- Holds up the rubber buffer that ends the downward travel of a ball screw drive's carriage.
- It stands round the turning screw, which is 25 mm in diameter and must not be touched. At work the screw leans 21 to 45° from upright, and the tube with it.
- Foot: a socket 3 mm deep in a retainer plate, bored to suit. Four screw heads round it leave a free circle of Ø37, and must stay within reach of a key.
- Top: a buffer ring, 27 mm inside, 36 mm outside and 8 mm high, whose upper face must lie 121 mm above the socket's floor.
- The carriage may be driven onto it with 3.5 kN, straight down the screw.
- Oily surroundings, indoors.
- Two a year.

Between a Ø25 screw and a Ø37 circle there is room for a plain tube, and standard 1 inch pipe fits: 33.7 mm outside with a 3.2 mm wall. Its bore is 27.3 mm, which leaves just over 1 mm round the screw, and the screw heads stay 1.6 mm clear outside.

The buffer takes 8 of the 121 mm, so the tube is sawn to 113 mm. Nothing else needs machining. The ends must be square, because the foot alone sets the tube in line with the screw and the gap to the screw is small.

The socket is too shallow to hold a leaning tube: loose, it would tip at about 17° and rub on the screw. So the tube is glued in, pressed down on the socket's floor, and the buffer is glued on top. The glue must stand oil, and the faces are degreased first.

With 307 mm² of steel, 3.5 kN makes 11 MPa, and a tube this short won't buckle. Standing round the screw, it meets the carriage on its axis, so the stop doesn't tilt the carriage on its guides. S235 is ample; blackening and the oil around it keep off rust.

CAD program (CadQuery, mm):

```python
"""Stop tube. Stands round the screw and carries the lower buffer, so that the stop doesn't tilt the carriage."""

import cadquery as cq

BLOCK_TOP = 62
STOP_TUBE_D, STOP_TUBE_WALL, STOP_FOOT, STOP_Z = 33.7, 3.2, BLOCK_TOP + 3, 178

result = (
    cq.Workplane("XY")
    .circle(STOP_TUBE_D / 2)
    .circle(STOP_TUBE_D / 2 - STOP_TUBE_WALL)
    .extrude(STOP_Z - STOP_FOOT)
)
```
